- Rear wall of a hip housing: ties two side plates together, hangs them from the head above, and lets a motor drive out to the rear.
- Datum: heights over the hip axis, widths from the middle plane. The wall's outer face is 78 mm behind the axis.
- Side plates: inner faces 116 mm apart; M6 screws at 65, 175 and 285, 6 mm dowels at 120 and 230.
- Head: rests on the wall at 360; M8 screws at ±38, a 6 mm dowel in the middle.
- Sheet guard below: two M4 screws at 58, ±25.
- Drive: 70 wide, 124 high, centred at 195, on a lid with four M4 screws, 94 x 112 mm apart.
- Inside, a drive of 147 mm diameter surrounds the hip axis.
- Load: 4,100 N along the wall at peak. Two a year.

Most of this wall is threads in its edges, so they set the thickness. An M8 thread in the top edge keeps 3.5 mm on each side in 15 mm of 6061.

The window is 78 x 132 mm, 4 mm clear round the drive. It leaves a bar of 19 mm at each side, and the M6 holes at 175 run 16 mm into those bars. There 2 x (19 x 15 - 16 x 6) = 378 mm² remains: 4,100 / 378 = 11 MPa. So the window costs no strength that matters.

The lower edge stops at 45 mm over the axis, where the inner face clears the round hip drive by 4 mm.

The piece is milled from plate on both sides, because its width sets the distance between the side plates. The edge holes follow in a jig. Dowel holes are 0.03 mm under size, so the pins stay in the wall when a side plate comes off.

The part in CadQuery (millimetres):

```python
"""Hatch wall: x from the middle plane, y up from the lower edge, which is 45 mm over the hip axis, z inward from the outer face."""

import cadquery as cq

UP = (0, 0, 1)
PITCH = {3: 0.5, 4: 0.7, 5: 0.8, 6: 1, 8: 1.25, 10: 1.5, 12: 1.75}  # ISO 261 coarse threads
CORE = {3: 2.5, 4: 3.3, 5: 4.2, 6: 5, 8: 6.8, 10: 8.5, 12: 10.2}
PRESS = 0.03  # seats of dowels are this much under size
DOWEL_D = 6
DOWEL_IN = 12


class Holes:
    """Equal holes that start at the given points and run along way."""

    def __init__(self, at, way, d, depth, kind):
        self.at = at
        self.way = way
        self.d = d
        self.depth = depth
        self.kind = kind  # tap or ream


def grid(xs, ys, z):
    return [(x, y, z) for x in xs for y in ys]


def both(v):
    return -v, v


HEAD_ROOF = 30
HOUSING_W = 140
CHEEK_T = 12
HIP_WALL_T = 15
WALL_GAUGE = 38
HIP_DROP = 390
HIP_TOP = HIP_DROP - HEAD_ROOF
CHEEK_IN = HOUSING_W / 2 - CHEEK_T
HIP_WALL_Y, HIP_WALL_SCREWS, HIP_WALL_DOWELS = 45, (20, 130, 240), (75, 185)
HIP_WALL_L = HIP_TOP - HIP_WALL_Y
GUARD_SCREW_Y = 58
GUARD_GAUGE = 25
HATCH_Y = 150
HATCH_WAY = (78, 132, 10)
HATCH_SCREWS = grid(both(47), both(56), 0)
WALL_DOWELS = [Holes([(s * CHEEK_IN, y, HIP_WALL_T / 2) for y in HIP_WALL_DOWELS], (-s, 0, 0), DOWEL_D - PRESS, DOWEL_IN + 2, "ream") for s in both(1)]
HIP_WALL_HOLES = [*[Holes([(s * CHEEK_IN, y, HIP_WALL_T / 2) for y in HIP_WALL_SCREWS], (-s, 0, 0), 6, 14, "tap") for s in both(1)], *WALL_DOWELS,
                  Holes([(x, HIP_WALL_L, HIP_WALL_T / 2) for x in both(WALL_GAUGE)], (0, -1, 0), 8, 18, "tap"),
                  Holes([(0, HIP_WALL_L, HIP_WALL_T / 2)], (0, -1, 0), DOWEL_D - PRESS, DOWEL_IN + 2, "ream"),
                  Holes(grid(both(GUARD_GAUGE), [GUARD_SCREW_Y - HIP_WALL_Y], 0), UP, 4, 8, "tap")]
HATCH_WALL_HOLES = [*HIP_WALL_HOLES, Holes([(x, HATCH_Y + y, 0) for x, y, _ in HATCH_SCREWS], UP, 4, 8, "tap")]


def drill(body, *sets):
    for holes in sets:
        if holes.kind == "tap":
            core, end = CORE[holes.d], holes.depth + 2 * PITCH[holes.d]
        else:
            core, end = holes.d - 0.2, holes.depth + 0.6
        for p in holes.at:
            mouth = cq.Plane(origin=p, normal=holes.way)
            body = body.cut(cq.Workplane(mouth).circle(holes.d / 2).extrude(holes.depth))
            body = body.cut(cq.Workplane(mouth).circle(core / 2).extrude(end))
    return body


width, height, corner = HATCH_WAY
hatch = (
    cq.Workplane("XY", origin=(0, HATCH_Y, 0))
    .box(width, height, HIP_WALL_T, centered=(True, True, False))
    .edges("|Z").fillet(corner)
)
piece = (
    cq.Workplane("XY")
    .box(2 * CHEEK_IN, HIP_WALL_L, HIP_WALL_T, centered=(True, False, False))
    .cut(hatch)
)

result = drill(piece, *HATCH_WALL_HOLES)
```
